A voice coil moves the spool of an oil valve, and this part carries the coil. Take the spool's shoulder as zero with the valve shut, and measure toward the lid.

The spool's end above the shoulder is 4.45 mm across and 5.2 long. The coil is 24 outside, 21.3 inside and 7 long, and lies from -7 to 0. Inside it stands a magnet with a pole ring, 19 across, up to -3.5. Outside is a steel cup with a 25.25 bore.

Travel is 3 mm away from the lid. The lid's face, a ring from 21 to 26 across at +3.6, stops the part when shut. The end of the valve sleeve, 8 across at -3, stops it when open. A fixed 2 mm pin, 6.7 off the axis, passes through and keeps the part from turning.

The coil's two ends are soldered to flexible tails on the part's lid side, 8.5 off the axis and opposite each other, midway between holes for the oil. The tails lead to a feedthrough in the lid.

The coil pulls with up to 1.7 N. Everything runs in oil of up to 80 °C, which must not slow the motion. 800 a year.

With 1.7 N to move it, the part must be light and let oil through. Phenolic laminate is not magnetic, insulates the coil and withstands hot oil. It turns cleanly to thin walls.

A sleeve 19.6 inside and 21.2 outside carries the coil on a 0.8 mm wall, with 0.3 mm to the pole ring. The coil slides on from below against a shoulder of its own diameter, which leaves 0.6 mm to the cup.

Unbroken, this shoulder would bar the coil's two ends from the web's upper side. Led over the land they would be crushed against the lid, and led round the sleeve they would rub in the 0.3 mm gap to the pole ring. So the rim has two slots over its full height, 1 mm wide and 1.5 mm deep from outside, opposite each other and in line with the solder points. The rim is 1.4 mm thick at its foot, so the slots open fully onto the web.

The web on the spool is 2 mm thick. Six 4.5 mm holes at 6.7 mm radius make an open wheel of it. The pin stands in one of them with 1.25 mm all round, so it keys the part without rubbing.

The rim rises to +3.6 and ends in a land only 0.4 mm wide. A broad face would stick to the lid with an oil film between. At the other end the web itself meets the sleeve after 3 mm.

The model, in build123d:

```python
"""Bobbin. z points to the lid, and the spool's shoulder, the brief's zero, is at z = 18."""

from build123d import *

STROKE_IN, STROKE_OUT = 4.2, 6.7  # the valve sits on a piston, which can travel so far each way in its cylinder
LOWER_FLOOR = 56.5
UPPER_FLOOR = 105
PISTON_S = LOWER_FLOOR + STROKE_OUT
PISTON_H = 7
VALVE_S = PISTON_S + PISTON_H  # the valve's pieces are measured from here, with the valve shut
LID_STUB = 6
LID_T = 3
VALVE_H = UPPER_FLOOR - STROKE_IN - LID_T - VALVE_S
SPOOL_END_D = 4.45
BOBBIN_BORE, COIL_BORE, COIL_D, COIL_Z, BOBBIN_WEB, BOBBIN_VENTS = 19.6, 21.3, 24, (11, 18), (18, 20), (6.7, 4.5, 6)
BOBBIN_TOP = VALVE_H - LID_STUB
BOBBIN_LAND = 0.4
SLOT_W, SLOT_DEPTH = 1, 1.5  # through the rim, for the coil's two ends
UP = (Align.CENTER, Align.CENTER, Align.MIN)


def half_section(points):
    """Half a section through a round piece, from (diameter, z); a third figure is the radius of an arc from the point before."""
    with BuildSketch(Plane.XZ) as sketch:
        with BuildLine():
            for a, b in zip(points, [*points[1:], points[0]]):
                ends = (a[0] / 2, a[1]), (b[0] / 2, b[1])
                RadiusArc(*ends, b[2]) if len(b) > 2 else Line(*ends)
        make_face()
    return sketch.sketch


def bore(d, z0, z1, at=(0, 0)):
    with Locations((*at, min(z0, z1))):
        Cylinder(d / 2, abs(z1 - z0), align=UP, mode=Mode.SUBTRACT)


# An open wheel that meets its stops on narrow lands, so that the oil drags it by only 3.5 N s/m.
# The lid's guide pin stands in one of its vents: bobbin, tails and feedthrough turn as one while the lid is screwed in.
(web, web_top), former, (radius, vent, count) = BOBBIN_WEB, COIL_BORE - 0.1, BOBBIN_VENTS
with BuildPart() as bobbin:
    revolve(half_section([(BOBBIN_BORE, COIL_Z[0]), (former, COIL_Z[0]), (former, COIL_Z[1]), (COIL_D, COIL_Z[1]), (COIL_D, BOBBIN_TOP),
                          (COIL_D - 2 * BOBBIN_LAND, BOBBIN_TOP), (former, web_top), (0, web_top), (0, web), (BOBBIN_BORE, web)]))
    bore(SPOOL_END_D + 0.05, web, web_top)
    with PolarLocations(radius, count, 30):
        Cylinder(vent / 2, web_top, align=UP, mode=Mode.SUBTRACT)
    with Locations(*((side * COIL_D / 2, 0, web) for side in (-1, 1))):  # in line with the solder points, midway between vents
        Box(2 * SLOT_DEPTH, SLOT_W, BOBBIN_TOP, align=UP, mode=Mode.SUBTRACT)

result = bobbin.part
```
